Three switch rotors stand in a row at 35 mm pitch and must turn together by 36°. The first is driven; a rod on each side of the row takes the others along. Origin: the middle rotor's axis, x along the row.
- Each rotor has a 5 mm pin per side at 13.5 mm radius, swinging 18° to each side of y: 8.3 mm of travel
- Fixed 6 mm pegs at x ±17.5, y 18 guide the rod
- The pins come down over the rod from the front
- Room: 2.3 mm thick; y 10.5 (rotor journals) to 25.3 (a housing post at x -17.5); 49 mm each way along x, travel included
- Worst load, a far pole welded at first touch and the handle forced: about 12 N m, shared by two rods, 12 / (2 x 0.0135) = 440 N
- Same part on both sides
- 40,000 a year

Space decides most of this shape. The pins' inner sides come in to y 10.3 at the ends of their swing and the journals reach y 10.5, so no metal fits around the pins. The rod therefore has open notches, 5.3 mm wide, and its inner edge stays at y 10.8. The notches also let each pin rise and fall by 0.7 mm as it swings.

Two slots run on the pegs. They are 6.3 mm wide and 17.6 mm long, which covers the 8.3 mm of travel with 1.5 mm to spare at each end.

Sheet of 2 mm fits the 2.3 mm space. Above each notch 7.8 mm of width remains, and the pull then acts about 6.8 mm to one side of its middle. That gives 440 / 15.6 + 440 x 6.8 / 20.3 = 176 N/mm², so the rod is blanked from S355 and not from soft sheet. It is zinc plated. Its ends are alike, so it fits either side of the row after a half turn.

The part in CadQuery (millimetres):

```python
"""Actuating rod. Its origin is midway between the peg slots, at y 18 of the brief; the notches face the rotors."""

import math
import cadquery as cq

SLOT_PLAY = 0.3
PITCH = 35
ROTOR_SWING = 36
PIN_D = 5
SHEET = 2
ROD_R = 13.5
ROD_EDGES = (-7.2, 6.2)
ROD_END = 8
PEG_D = 6
ROD_TRAVEL = 2 * ROD_R * math.sin(math.radians(ROTOR_SWING / 2))
NOTCH_TOP = -1.6

# Flat blank with rounded corners
rod = (
    cq.Workplane("XY")
    .center(0, sum(ROD_EDGES) / 2)
    .rect(2 * (PITCH + ROD_END), ROD_EDGES[1] - ROD_EDGES[0])
    .extrude(SHEET)
    .edges("|Z")
    .fillet(1)
)

# Pin notches, open at the lower edge
notches = (
    cq.Workplane("XY")
    .pushPoints([(x, ROD_EDGES[0]) for x in (-PITCH, 0, PITCH)])
    .rect(PIN_D + SLOT_PLAY, 2 * (NOTCH_TOP - ROD_EDGES[0]))
    .extrude(SHEET)
)
rod = rod.cut(notches)
rod = (
    rod.edges("|Z")
    .filter(lambda e: abs(e.Center().y - NOTCH_TOP) < 0.01)
    .fillet(2.5)
)
rod = (
    rod.edges("|Z")
    .filter(lambda e: abs(e.Center().y - ROD_EDGES[0]) < 0.01 and abs(e.Center().x) < PITCH + PIN_D)
    .fillet(0.4)
)

# Peg slots
slots = (
    cq.Workplane("XY")
    .pushPoints([(-PITCH / 2, 0), (PITCH / 2, 0)])
    .slot2D(ROD_TRAVEL + 3 + PEG_D + SLOT_PLAY, PEG_D + SLOT_PLAY)
    .extrude(SHEET)
)

result = rod.cut(slots)
```
